A small quadcopter shows a red glow at its tail, from lamps inside the hull. We need the window that fills the opening, 200,000 a year.

The opening is 12.6 mm wide and 4.2 high with 0.6 mm corners, cut straight fore and aft through a 1.1 mm wall. Its centre is 33.3 mm above the floor. The wall leans forward 10° as it rises, and from about 33.8 mm up it rolls over into the roof on a 9 mm radius. The window should follow that surface without standing proud.

It goes in from inside the hull before the electronics, and must not be pushed out or fall in when the aircraft hits something tail first. It carries no other load.

Because it is fitted from inside, a flange can do the holding: only a push inward loads the glue. The flange overlaps the opening by 1.0 mm all round and is 1.0 mm thick.

The part that fills the opening is 12.4 x 4.0 mm, leaving 0.1 mm per side so that it drops in without forcing. Its face lies 0.1 mm below the hull's surface, where it is less likely to be scraped. Front and back both follow the leaning wall and the start of the roof's curve, so the flange sits flat on the inside of the wall everywhere.

Red polycarbonate gives the colour without paint and survives impact. It is injection moulded, drawn fore and aft, with the parting round the flange. No slide is needed.

The model, in build123d:

```python
"""Tail window."""

import functools
import math
from build123d import *

WALL = 1.1  # the hull's wall
THIN = 1.0  # the flange
TAIL_X, TAIL_Z, TAIL_LEAN, TAIL_KNEE, TAIL_R = -45.2, 25.5, 10, 39.5, 9
WINDOW_Z, WINDOW_SIZE = 33.3, (12.6, 4.2)
LENS_FLANGE, LENS_PLAY = 1.0, 0.2


def tan(angle):
    return math.tan(math.radians(angle))


@functools.cache
def ahead_of_tail(depth):
    """All that lies ahead of the leaning tail face, which rounds over into the roof."""
    foot, knee = (TAIL_X + depth - TAIL_Z * tan(TAIL_LEAN), 0), TAIL_KNEE - depth
    with BuildPart() as part:
        with BuildSketch(Plane.XZ) as tail:
            Polygon(foot, (90, 0), (90, knee + 34), (foot[0] + knee * tan(TAIL_LEAN), knee), align=None)
            fillet(tail.vertices().sort_by_distance((TAIL_X, knee))[0], TAIL_R - depth)
        extrude(amount=40, both=True)
    return part.part


def window_outline(grow, x):
    with BuildSketch(Plane.YZ.offset(x)) as sketch:
        with Locations((0, WINDOW_Z)):
            RectangleRounded(WINDOW_SIZE[0] + 2 * grow, WINDOW_SIZE[1] + 2 * grow, 0.6 + grow)
    return sketch.sketch


with BuildPart() as flange:
    extrude(window_outline(LENS_FLANGE, TAIL_X - 1), 9)
    add(ahead_of_tail(WALL + 0.01), mode=Mode.INTERSECT)
with BuildPart() as part:
    extrude(window_outline(-LENS_PLAY / 2, TAIL_X - 1), 9)
    add(ahead_of_tail(0.1), mode=Mode.INTERSECT)
    add(flange.part)
    add(ahead_of_tail(WALL + THIN), mode=Mode.SUBTRACT)

result = part.part
```
